A bicycle's seatpost is held at its height by a clamp round the top of the seat tube. Design that clamp.

Interfaces, measured from the seat tube's top end:
- seat tube 32 mm outside and 27.2 mm inside, with a slit 3 mm wide that runs 29 mm down from the top;
- seatpost 27.2 mm across, with a neck of 28 mm that comes down to the tube's end at the lowest setting;
- one M5 cap screw, 20 mm long.

The rider puts 1,000 N on the saddle, of which 960 N run down the post. The owner resets the height with one key. Wet and salty roads. 10,000 a year.

A band pulled tight by a screw of force F presses the post with 2 x pi x F in all. At a friction of 0.15, 960 N need about 1 kN in the screw, well within an M5.

The collar is forged in 6061 with its two lugs, 38 mm across and 14 mm high, then faced, bored and slit. Forging gives the lugs without milling them from a block. The lower 11 mm are bored to 32 mm and leave a 3 mm wall. The top 3 mm keep a 29 mm bore: this lip rests on the tube's end, so the collar can't slide down, yet it clears the post's 28 mm neck.

The slit is 2 mm wide. One lug has a 5.5 mm hole, the other the thread. Anodising protects it.

The model, in FreeCAD:

```python
"""Seat collar, about its mid-height, with z up: the seat tube's top end is at z = 4."""

from math import radians, tan

import FreeCAD as App
import Part
from FreeCAD import Vector

DRAFT = 3
CLEAR_5 = 5.5
SEAT_D = 32
LUG_X = 11
CLAMP_GAP = 2
COLLAR_D, COLLAR_H, LUG_Y = 38, 14, -21
COLLAR_LIP, COLLAR_BORE = 3, 29  # its lip rests on the slit seat tube, clear of the post

X = Vector(1, 0, 0)


def boss(d, half):
    """A forged boss along x, drafted both ways from the parting."""
    foot = d + 2 * half * tan(radians(2 * DRAFT))
    right = Part.makeCone(foot / 2, d / 2, half, Vector(0, 0, 0), X)
    left = Part.makeCone(foot / 2, d / 2, half, Vector(0, 0, 0), -X)
    return right.fuse(left)


collar = Part.makeCylinder(COLLAR_D / 2, COLLAR_H, Vector(0, 0, -COLLAR_H / 2))
collar = collar.fuse(boss(11, LUG_X).translated(Vector(0, LUG_Y, 0)))

# bore and slit
bore = Part.makeCylinder(COLLAR_BORE / 2, 2 * COLLAR_H, Vector(0, 0, -COLLAR_H))
slit = Part.makeBox(
    CLAMP_GAP, 2 * COLLAR_BORE, 2 * COLLAR_H, Vector(-CLAMP_GAP / 2, -2 * COLLAR_BORE, -COLLAR_H)
)
collar = collar.cut(bore).cut(slit)

# pinch bolt: a clearance hole in one lug, an M5 thread in the other
lug_centre = Vector(0, LUG_Y, 0)
clearance = Part.makeCylinder(CLEAR_5 / 2, LUG_X + 2, lug_centre, X)
thread = Part.makeCylinder(5 / 2, LUG_X + 2, lug_centre, -X)
collar = collar.cut(clearance).cut(thread)

# seat below the lip
seat = Part.makeCylinder(
    SEAT_D / 2, COLLAR_H, Vector(0, 0, COLLAR_H / 2 - COLLAR_LIP - COLLAR_H)
)

result = collar.cut(seat).removeSplitter()
Part.show(result)
```
